Each of a gripper's 221 suction cells has a 6 mm steel ball that rises and shuts when the cell is uncovered. This plate carries the seats.

- Cells: nine rows 32 mm apart, alternately 25 and 24 at 16.5 mm pitch, centred on a floor of 440 x 320 mm.
- A shut ball must drop again when a carton covers its cell late: the cell's 3.6 cm³ should empty within 0.1 s.
- Below lies a sponge gasket, above a vacuum of 30 kPa, 50 kPa at worst.
- Chamber walls rest on the outer 6 mm.
- 17 M5 and 21 M3 screws pass through, by the common hole plan.
- Sleeves of 17.9 mm pass at (±140, ±80). Dowels of 4 mm stand at (-66, 48) and (165, 48), in a plastic plate that expands more than metal.

Quantity: 100 a year.

Vacuum holds a shut ball with 30 kPa x 9.6 mm² = 0.29 N, over thirty times its weight. It drops only once the cell is empty, so every seat needs a leak. I cut a round notch of 1.5 mm centred on the rim of each 3.5 mm seat. It should pass about 0.07 l/s, which empties 3.6 cm³ in 0.05 s; this is to be tested.

A laser cuts seat and notch in one contour, from 2 mm aluminium 6061. Burrs are brushed off, as a ball must sit on the edge.

At 30 kPa the chamber pulls on the plate with about 4 kN. The posts and blocks on the 17 M5 screws hold it down, and the 21 M3 screws tie it to the stiffer plate below. The screw holes are plain, 5.5 and 3.4 mm. One dowel has a 4.2 mm hole; the other has a slot 5.2 mm long, which takes up the plastic's expansion.

The model, in build123d:

```python
"""Seat plate."""

from build123d import *

LENGTH, WIDTH = 440, 320
CELL_PITCH, ROW_PITCH = 16.5, 32
ROWS, ROW_CELLS = 9, 25
SEAT_PLATE_T = 2
SEAT_HOLE = 3.5
BLEED_NOTCH = 1.5  # half round, in each seat's rim: 0.07 l/s pass a shut ball, and empty a cell that is covered late in 0.05 s
PIN_HOLE, PIN_SLOT = 4.2, 5.2  # a hole and a slot in the seat plate
PLATE_R = 4  # corners of floor and lid
LEDGE = 6  # the plates lap the wall by this
BLOCK_X = 110
POST_INSET = 6  # from the wall to the middle of a post or block; a post clears it by 1.4 or more
STUD_X, STUD_Y = 140, 80
SLEEVE_HOLE = 18.5
CLEAR = {3: 3.4, 4: 4.5, 5: 5.5, 6: 6.6}
INNER_X, INNER_Y = LENGTH / 2 - LEDGE, WIDTH / 2 - LEDGE
QUADRANTS = [(1, 1), (-1, 1), (-1, -1), (1, -1)]
CELL_ROWS = [((row - (ROWS - 1) / 2) * ROW_PITCH, ROW_CELLS - row % 2) for row in range(ROWS)]
CELLS = [((k - (count - 1) / 2) * CELL_PITCH, y) for y, count in CELL_ROWS for k in range(count)]
STUDS = [(sx * STUD_X, sy * STUD_Y) for sx, sy in QUADRANTS]
BLOCKS = [(s * BLOCK_X, s * (INNER_Y - POST_INSET)) for s in (1, -1)]
POSTS = [
    (1.5 * CELL_PITCH, -ROW_PITCH / 2),
    *[(s * (INNER_X - POST_INSET), s * ROW_PITCH / 2) for s in (1, -1)],
    *[(-s * 1.5 * CELL_PITCH, s * (INNER_Y - POST_INSET)) for s in (1, -1)],
    *[(sx * (INNER_X - POST_INSET), sy * (INNER_Y - POST_INSET)) for sx, sy in QUADRANTS],
]


def between_rows(*places):
    return [(i * CELL_PITCH, j * ROW_PITCH) for i, j in places]


INNER_POSTS = between_rows((3.5, 3.5), (-2, 2.5), (5, -2.5), (-3.5, -2.5), (-6.5, -0.5), (10.5, 0.5))  # keep the floor within 1 mm at 50 kPa
LID_SCREWS = POSTS + BLOCKS
FLOOR_SCREWS = LID_SCREWS + INNER_POSTS
SEAT_SCREWS = between_rows(
    (3.5, 0.5), (-10.5, 0.5), (-6.5, 0.5), (-3.5, 0.5), (9, 0.5), (-1, 1.5), (-5, 2.5), (3.5, 2.5),
    (-6.5, 3.5), (-4.5, 3.5), (1.5, 3.5), (5, 3.5), (7.5, 3.5),
    (-11, -0.5), (-2, -0.5), (9, -0.5), (4.5, -1.5), (10.5, -1.5), (-2, -2.5), (-6.5, -3.5), (1.5, -3.5),
)
PINS = between_rows((-4, 1.5), (10, 1.5))


def perforated(corner, *patterns):
    """The whole face, less round holes: each pattern is (diameter, places)."""
    with BuildSketch() as face:
        RectangleRounded(LENGTH, WIDTH, corner)
        for diameter, places in patterns:
            with Locations(*places):
                Circle(diameter / 2, mode=Mode.SUBTRACT)
    return face.sketch


SEAT_PLATE_HOLES = SEAT_HOLE, CLEAR[5], CLEAR[3]


def floor_face(cell_hole, floor_screw_hole, seat_screw_hole):
    with BuildSketch() as face:
        add(perforated(PLATE_R, (cell_hole, CELLS), (SLEEVE_HOLE, STUDS), (floor_screw_hole, FLOOR_SCREWS), (seat_screw_hole, SEAT_SCREWS), (PIN_HOLE, PINS[:1])))
        with Locations(PINS[1]):
            SlotOverall(PIN_SLOT, PIN_HOLE, mode=Mode.SUBTRACT)
    return face.sketch


with BuildPart() as plate:
    with BuildSketch():
        add(floor_face(*SEAT_PLATE_HOLES))
        with Locations(*[(x, y + SEAT_HOLE / 2) for x, y in CELLS]):
            Circle(BLEED_NOTCH / 2, mode=Mode.SUBTRACT)
    extrude(amount=SEAT_PLATE_T)

result = plate.part
```
